Each wound tooth in a motor's stator needs an insulating former at both ends of its iron, the same piece front and rear. Datum: the iron's end face, z = 0, with x measured out from the motor's axis.

- Tooth: 5.8 mm wide from x = 20.5 to 34.5; tip 8.4 mm wide, inside x = 20.5. A 1.4 mm hole lies at x = 35.7.
- Coil: 0.75 mm wire under tension, piled 2 mm deep at the tip and 5.6 mm at the yoke.
- Slot liners: 0.25 mm paper along both flanks of the tooth, under the coil. They stand 2.5 mm past the iron, beside the cap's saddle.
- Rotor space: nothing inside radius 19.25.
- A ring of 74.2 mm bore passes round the outside.
- At the rear, two 1 mm terminal pins stand at x = 35.6, y = ±4.4, with their feet at z = 7. Each foot has four barbs, 0.04 mm high. The coil's ends are soldered to them.
- A wiring board lies at z = 12 and needs support.
- Winding up to 130 °C; brief heating beside a housing at 180 °C.
- 480,000 a year.

Solder heat and a 180 °C housing rule out common plastics. PPS with 40% glass stands both and moulds accurately in thin walls. The flat underside is the parting face.

The wire bends over a saddle 4 mm high with 1.5 mm corners. The pile therefore reaches about 6 mm at the tip and 9.6 mm at the yoke, and the walls there are 7 and 10 mm high. The outer wall follows a 37 mm radius, 0.1 mm inside the ring.

A post in its middle rises to 12 mm and carries the board. Beside it, two slots 1.4 mm wide lead the wire ends out to the pins. The pin holes are 0.99 mm wide and 3 mm deep: the brittle plastic is hardly stretched, and the pins' barbs cut into it and hold.

Until the coil is on, a tapered peg in the iron's hole and two lugs astride the tip hold the cap in place.

The model, in FreeCAD:

```python
"""Tooth cap."""

import math
import FreeCAD as App
import Part
from FreeCAD import Vector

TOOTH_W, TIP_W = 5.8, 8.4
TIP_X, YOKE_X = 20.5, 34.5  # the slot's two ends, along the tooth
CAP_PEG_X, CAP_PEG, CAP_PEG_L, TIP_LUG_W, TIP_LUG_L = 35.7, 1.4, 3, 0.7, 2
LINER_T = 0.25
SADDLE_H, SADDLE_R = 4, 1.5
INNER_WALL_T, INNER_WALL_H = 1.1, 7
OUTER_WALL_R, OUTER_WALL_W, OUTER_WALL_H, POST_H = 37, 14, 10, 12
WIRE_SLOT_Y, WIRE_SLOT_W = 2.2, 1.4
TERMINAL_X = 35.6
TERMINAL_Y = 4.4
TERMINAL_D = 1
TERMINAL_DEPTH = 3
TERMINAL_TIGHT = 0.01


def tapered_box(x, y, length, width, height, taper):
    """A box on z = 0 from x, centred on y, that narrows towards its far end."""
    wires = []
    for z, inset in ((0, 0), (height, abs(height) * math.tan(math.radians(taper)))):
        x0, x1 = x + inset, x + length - inset
        y0, y1 = y - width / 2 + inset, y + width / 2 - inset
        wires.append(Part.makePolygon([Vector(x0, y0, z), Vector(x1, y0, z), Vector(x1, y1, z), Vector(x0, y1, z), Vector(x0, y0, z)]))
    return Part.makeLoft(wires, True, True)


def prism(corners, x, length):
    """A prism along x through corners (y, z)."""
    points = [Vector(x, y, z) for y, z in corners]
    return Part.Face(Part.makePolygon(points + points[:1])).extrude(Vector(length, 0, 0))


TERMINAL_PAIR = [(TERMINAL_X, side * TERMINAL_Y) for side in (-1, 1)]

# outer wall: holds the coil, and its middle post carries the board
rim = Part.makeCone(OUTER_WALL_R, OUTER_WALL_R - POST_H * math.tan(math.radians(0.7)), POST_H)
rim = rim.rotated(Vector(0, 0, 0), Vector(0, 0, 1), 180)  # keeps the seam off the wall
outer_wall = tapered_box(YOKE_X, 0, 5, OUTER_WALL_W, POST_H, 0.7).common(rim)

# inner wall: keeps the wire out of the bore
inner_wall = tapered_box(TIP_X - INNER_WALL_T, 0, INNER_WALL_T, TIP_W + 2 * TIP_LUG_W, INNER_WALL_H, 0.7)

saddle = prism(
    [(-TOOTH_W / 2, 0), (TOOTH_W / 2, 0), (TOOTH_W / 2 - 0.05, SADDLE_H), (0.05 - TOOTH_W / 2, SADDLE_H)],
    TIP_X - 0.5,
    YOKE_X - TIP_X + 1,
)
saddle = saddle.makeFillet(
    SADDLE_R,
    [e for e in saddle.Edges if e.CenterOfMass.z > SADDLE_H - 0.01 and abs(e.CenterOfMass.y) > 1],
)

cap = outer_wall.multiFuse([inner_wall, saddle]).removeSplitter()

# the edges where the saddle meets the two walls
joints = []
for e in cap.Edges:
    c = e.CenterOfMass
    at_wall = min(abs(c.x - TIP_X), abs(c.x - YOKE_X)) < 0.1
    if at_wall and abs(c.y) < TOOTH_W / 2 and 0.01 < c.z < SADDLE_H + 0.01:
        joints.append(e)
cap = cap.makeFillet(LINER_T, joints)

near, far = WIRE_SLOT_Y - WIRE_SLOT_W / 2, WIRE_SLOT_Y + WIRE_SLOT_W / 2
slot = [(near, SADDLE_H + 0.5), (far, SADDLE_H + 0.5), (far + 0.1, OUTER_WALL_H), (OUTER_WALL_W, OUTER_WALL_H), (OUTER_WALL_W, POST_H), (near - 0.15, POST_H)]
for side in (-1, 1):  # slots that take the coil's two ends out of the winding space
    cap = cap.cut(prism([(side * y, z) for y, z in slot], YOKE_X - 1, 5))
for x, y in TERMINAL_PAIR:
    cap = cap.cut(Part.makeCylinder((TERMINAL_D - TERMINAL_TIGHT) / 2, TERMINAL_DEPTH, Vector(x, y, OUTER_WALL_H - TERMINAL_DEPTH)))

# a tight peg in the yoke and two lugs astride the tip hold it for winding
peg = Part.makeCone(CAP_PEG / 2 - 0.1, CAP_PEG / 2 + 0.02, CAP_PEG_L, Vector(CAP_PEG_X, 0, -CAP_PEG_L))
lugs = [
    tapered_box(TIP_X - INNER_WALL_T, side * (TIP_W + TIP_LUG_W) / 2, INNER_WALL_T, TIP_LUG_W, -TIP_LUG_L, 1)
    for side in (-1, 1)
]
cap = cap.multiFuse([peg] + lugs).removeSplitter()

result = cap
Part.show(result)
```
